A pool robot's wheel turns on a fixed plastic axle in sandy water, with no grease. Design the bearing between them, so that wear never costs a wheel.

Datum: the inner end of the wheel's hub, z = 0, with z pointing outward along the axle.
- Hub: acetal, 27.5 mm long and 33.4 mm across at z = 0. Its bore tapers from 28.6 mm there to 28.0 at the outer end. A notch 3.2 mm wide and 3.2 deep cuts through its wall at z = 0.
- Axle: ABS, 24.6 mm at its shoulder, tapering by 0.6° a side, with a 0.6 mm bevel at its end. The shoulder, 32 mm across, is at z −2.0. A fixed disc, 34 mm across, closes the axle's end at z 27.8.
- Speed 22 rpm; radial load up to 120 N when the robot is set down full, at the tyre's middle, z 26.5.
- 80,000 a year.

Water is the only lubricant, so I want a plastic that slides wet and doesn't swell. That is acetal, moulded.

Speed and load are mild: 120 N over 24.6 × 27.5 mm is 0.18 MPa on average, at 0.03 m/s. The axle's bevel ends their contact at z 27.2, only 0.7 mm beyond the tyre's middle, so that end carries most of it: if the pressure falls to nothing over 2.1 mm, it peaks at 2 × 120 / (2.1 × 24) = 4.8 MPa. Acetal and ABS both stand over 30 MPa. Sand decides the fit. The bore follows the axle's taper with 0.3 mm of play on the diameter, so silt can wash through instead of packing.

Outside, the bush is 0.08 mm over the hub's bore and tapers with it, so it presses home only over the last stretch. A press alone may creep in plastic. A 3 mm lug in the hub's notch makes sure that the bush turns with the wheel and wears on the axle side.

A flange 1.8 mm thick and 33 mm across takes the side thrust on the shoulder, with 0.2 mm to spare. The other end stands 0.2 mm proud of the hub, at z 27.7. The wall between the two tapers is 1.9 mm, which moulds evenly.

A level end would miss the brief. When the wheel is thrust outward, the hub's end would rub on the fixed disc along with the bush, so sand would wear the wheel too. Standing proud, the bush meets the disc first. That leaves 0.1 mm free at the disc and 0.3 mm of end play in all.

The disc then pushes the bush inward, out of the hub, where the flange can't hold it and the press may creep. So its outer end also has a bead 0.2 mm high, which snaps into a bevel at the outer mouth of the hub's bore. The hub has no bevel there yet, so I ask the wheel's designer for one of 0.5 mm at 45°. On its way in, the bead is squeezed by up to 0.24 mm on a radius of 14, or 1.7%, which acetal stands. It springs out of its mould in the same way, once the core is drawn. If the press creeps, the bead stops the bush within 0.1 mm, still 0.1 mm proud. A bush that has worn down level with the hub is due for change; its bead slopes on both sides, so a vice can push it out.

The part in CadQuery (millimetres):

```python
"""Wheel bush. z points outward as in the brief, but the hub's inner end lies at z = -10.5 here."""

from math import radians, tan
import cadquery as cq

DRAFT = 1
LEAST_DRAFT = 0.6
PRESS = 0.08  # interference on the diameter
LUG = 3  # width and length of the lug that keys the bush in the hub
GEAR_X = 160
TYRE_X = 170.5
HUB_D = 33
HUB_BORE = 28.6
HUB_TOP = 17
STUB_D = 24.6
BUSH_FLANGE = 1.8
BUSH_PLAY = 0.3
BUSH_PROUD = 0.2  # beyond the hub's end, so that the bush meets the disc first
BUSH_BEAD = 0.2  # snaps into a 0.5 bevel at the outer mouth of the hub's bore


def lean(length, angle=DRAFT):
    return abs(length) * tan(radians(angle))


def lug(inner, outer, z0):
    """A lug on +x that keys one piece in another."""
    return (
        cq.Workplane("XY", origin=((inner + outer) / 2, 0, z0))
        .rect(outer - inner, LUG)
        .extrude(LUG, taper=DRAFT)
    )


low = GEAR_X - TYRE_X
bore, outer, slim = (STUB_D + BUSH_PLAY) / 2, (HUB_BORE + PRESS) / 2, lean(HUB_TOP - low, LEAST_DRAFT)
bush = (
    cq.Workplane("XZ")
    .polyline([
        (bore + 0.5, low - BUSH_FLANGE),
        (HUB_D / 2, low - BUSH_FLANGE),
        (HUB_D / 2, low),
        (outer, low),
        (outer - slim, HUB_TOP - 0.2 - BUSH_BEAD),
        (outer - slim + BUSH_BEAD, HUB_TOP - 0.2),
        (outer - slim - 0.2, HUB_TOP + BUSH_PROUD),
        (bore - slim - 0.02, HUB_TOP + BUSH_PROUD),
        (bore, low - BUSH_FLANGE + 0.5),
    ])
    .close()
    .revolve(360, (0, 0, 0), (0, 1, 0))
    .union(lug(outer - 1, HUB_D / 2 - 0.2, low))
)

result = bush
```
